The needles of a drawn cup bearing, 60 mm inside and 20 mm wide, need a track on a manipulator's wrist shaft, whose steel has only 34 HRC. The shaft's seat is 54.98 mm in diameter, over a bore of 42 mm, and ends in front at a flange; the cup lies from 2.2 to 22.2 mm behind that flange, and directly behind it the case narrows to 55.2 mm. The track carries 10.1 kN at up to 20 turns a minute, in oil, and 30 are made a year.

Needles would dent steel of 34 HRC, so the track is a ring of 100Cr6, turned, hardened through and ground. Both diameters follow from the neighbours: 59.98 mm under the needles, and a wall of only 2.5 mm.

So thin a ring has no room for a key or a screw. It is shrunk on: its bore of 54.93 mm is 0.05 mm smaller than the seat. That stretches the ring to at most 190 MPa, if the shaft does not give at all. About 80 °C of warming takes up the interference, and some more lets the ring slide home.

The shrink fit also widens the track, by about 0.04 mm on this hollow shaft. A ring that measures 59.98 mm loose would measure 60.02 mm once it is on, and these needles want a track of 60.00 mm at most. So the outside of the loose ring is ground to 59.94 mm, which grows to the 59.98 mm wanted.

It is 21.5 mm long. Pushed against the flange, it runs under the needles and ends 0.7 mm before the case's narrow bore. All edges have 0.5 mm chamfers, which lead it onto the seat and into the needles.

The part in OpenSCAD (millimetres):

```openscad
// Front race. Hardened, ground and shrunk on the wrist shaft; stock is what the lathe leaves on each side.

$fn = 192;

SHAFT_D = 55;
FRONT_RACE_L = 21.5;
SHRINK = 0.07;
GROWTH = 0.04;  // the shrink fit widens the track by this much
FRONT_NEEDLE = [60, 68, 20];

stock = 0;

bore = SHAFT_D - SHRINK - 2 * stock;
d = FRONT_NEEDLE[0] - 0.02 - GROWTH + 2 * stock;
edge = 0.5 + stock;

// Revolves a section of [diameter, z] points about Z.
module spin(section) {
    rotate_extrude()
        polygon([for (p = section) [p[0] / 2, p[1]]]);
}

spin([
    [bore + 2 * edge, 0],
    [d - 2 * edge, 0],
    [d, edge],
    [d, FRONT_RACE_L - edge],
    [d - 2 * edge, FRONT_RACE_L],
    [bore + 2 * edge, FRONT_RACE_L],
    [bore, FRONT_RACE_L - edge],
    [bore, edge]
]);
```
